Operators read a switch's position from a mark on the end of its main shaft, seen through a 31 mm hole in a 2 mm front panel. The shaft ends 3 mm behind the panel's front face. Its last 8 mm is knurled to 8.08 mm, with two flats 6 mm apart that stand upright when the switch is open; behind that is a 16 mm shoulder. From open, the shaft turns 45 degrees clockwise to closed and 45 degrees anticlockwise to earthed. The mark must stand upright at closed and lie flat at earthed, and the piece must not be able to come out through the panel. Two per cabinet make 600 a year, for indoor use.

Upright at closed and flat at earthed are 90 degrees apart, so at open the mark must slant halfway. A raised bar, 22 x 4 mm and 1 mm high, is therefore set at 45 degrees to the bore's flats, which let the disc go on only at the right angle or half a turn from it, where the bar reads the same.

The face is 29 mm across, 1 mm clear of the panel hole all round, and lies 0.5 mm behind the panel's front. Behind it a 35 mm rim cannot pass the 31 mm hole, so the disc stays in even if its grip fails.

A tapered hub 7.5 mm long, with an 8 mm bore, is pressed onto the knurl and stops short of the shoulder. PA6 gives enough to grip the knurl without splitting. At 600 a year a small injection mould pays; the rim is hollowed from behind to even out the walls.

CAD program (OpenSCAD, mm):

```openscad
// Indicator. Its bar stands upright at closed, slants at open and lies flat at earthed. Its rim is caught behind the front panel.
// Drawn at open, with y up. z = 0 is the shaft's end, 3 mm behind the panel's front face, and z points at the operator.

$fn = 96;

PLAY = 0.2;
THROW = 45;

eps = 0.01;

// The hole for a shaft with two flats, from z = 0 down.
module double_d(d, flats, depth) {
    translate([0, 0, -depth])
        linear_extrude(depth)
            intersection() {
                circle(d = d + PLAY);
                square([flats + PLAY, 2 * d], center = true);
            }
}

module rim() {
    translate([0, 0, -1.5])
        cylinder(d = 35, h = 1.5);
}

module face() {
    cylinder(d = 29, h = 2.5);
}

module recess() {
    translate([0, 0, -1.5 - eps])
        cylinder(d = 25, h = 1.5 + 2 * eps);
}

module hub() {
    translate([0, 0, -7.5])
        cylinder(d1 = 10.7, d2 = 11, h = 7.5);
}

module bar(length = 22, width = 4, height = 1, taper = 3) {
    inset = 2 * height * tan(taper);
    translate([0, 0, 2.5])
        rotate(90 + THROW)
            linear_extrude(height, scale = [1 - inset / length, 1 - inset / width])
                square([length, width], center = true);
}

module disc() {
    difference() {
        union() {
            difference() {
                rim();
                recess();
            }
            face();
            hub();
            bar();
        }
        double_d(8 - PLAY, 6, 10);
    }
}

disc();
```
